Drivers read a charging socket's state from a lit ring round it, fed by 16 LEDs evenly spaced on a 109 mm circle, on a board whose face lies 6 mm behind the outer face of a 2 mm metal panel. This piece brings their light to the front of a 122 mm bezel that stands 5 mm proud of that panel and is hollowed 1.4 mm behind for a sponge gasket; bezel and panel have 4.5 mm holes in line with the LEDs, and the gasket must be able to seal round whatever passes it. A 92 mm cover shuts inside the ring, the street brings blows (IK10), rain, sun and -25 to +40 °C, and 3,000 pieces are wanted each year.

Sixteen separate light guides would each need placing and sealing, so ring and guides are one moulding. Clear polycarbonate passes the light and takes blows, and a polished tool keeps its faces clear. It must be a UV-stabilised grade, as the plain one yellows and turns brittle in the sun.

The visible band is 2.4 mm wide and lies flush with the bezel, where nothing can catch it. At each LED it swells to a 5.5 mm bead, which shows as a brighter point. It is 2.3 mm thick, which leaves 1.3 mm of bezel under it, above the gasket's hollow.

From each bead a round pipe runs back 6.2 mm through bezel, gasket and panel. It ends 2.5 mm from the board's face, which leaves room for the LED. The pipes are 3.5 mm at the tip, so they pass the 4.5 mm holes with over 0.4 mm all round. Being round, they let plain, slightly smaller holes in the sponge grip them and keep water out. Ring and pipes taper a little toward the back, to leave the tool.

CAD program (FreeCAD, mm):

```python
"""Light ring."""

from math import atan2, cos, degrees, radians, sin, tan
import FreeCAD as App
import Part
from FreeCAD import Vector

DRAFT = 0.6
BEZEL_H = 5
LIGHTS, RING_D, RING_W, LIGHT_D = 16, 109, 2.4, 5.5
RING_T = 2.3
PIPE_D = 3.5
PIPE_Z = -3.5


def polar(r, angle):
    return r * cos(radians(angle)), r * sin(radians(angle))


def lean(length, draft=DRAFT):
    """How far a drafted wall of that length leans."""
    return abs(length) * tan(radians(draft))


LIGHT_POINTS = [polar(RING_D / 2, k * 360 / LIGHTS) for k in range(LIGHTS)]


def pegs(points, d, root, tip):
    """Drafted round pegs, for the light pipes: d across at z = tip, wider at z = root."""
    return [
        Part.makeCone(d / 2 + lean(tip - root), d / 2, abs(tip - root), Vector(x, y, root), Vector(0, 0, tip - root))
        for x, y in points
    ]


def beaded_ring(play=0):
    """The light ring's face, with a bead at each light; it narrows inward."""
    half, bead, floor = RING_W / 2 + play, LIGHT_D / 2 + play, BEZEL_H - RING_T
    mid = RING_D / 2
    profile = Part.makePolygon([
        Vector(mid + 0.05 - half, 0, floor),
        Vector(mid + half - 0.05, 0, floor),
        Vector(mid + half, 0, BEZEL_H),
        Vector(mid - half, 0, BEZEL_H),
        Vector(mid + 0.05 - half, 0, floor),
    ])
    ring = Part.Face(profile).revolve(Vector(0, 0, 0), Vector(0, 0, 1), 360)
    beads = []
    for x, y in LIGHT_POINTS:
        cone = Part.makeCone(bead - 0.05, bead, RING_T, Vector(x, y, floor))
        # turn the cone's seam along the ring, where the ring buries it
        cone.rotate(Vector(x, y, floor), Vector(0, 0, 1), degrees(atan2(y, x)) + 90)
        beads.append(cone)
    return ring.multiFuse(beads).removeSplitter()


ring = beaded_ring()
ring = ring.multiFuse(pegs(LIGHT_POINTS, PIPE_D, BEZEL_H - RING_T, PIPE_Z))  # a light pipe to each LED

result = ring.removeSplitter()
Part.show(result)
```
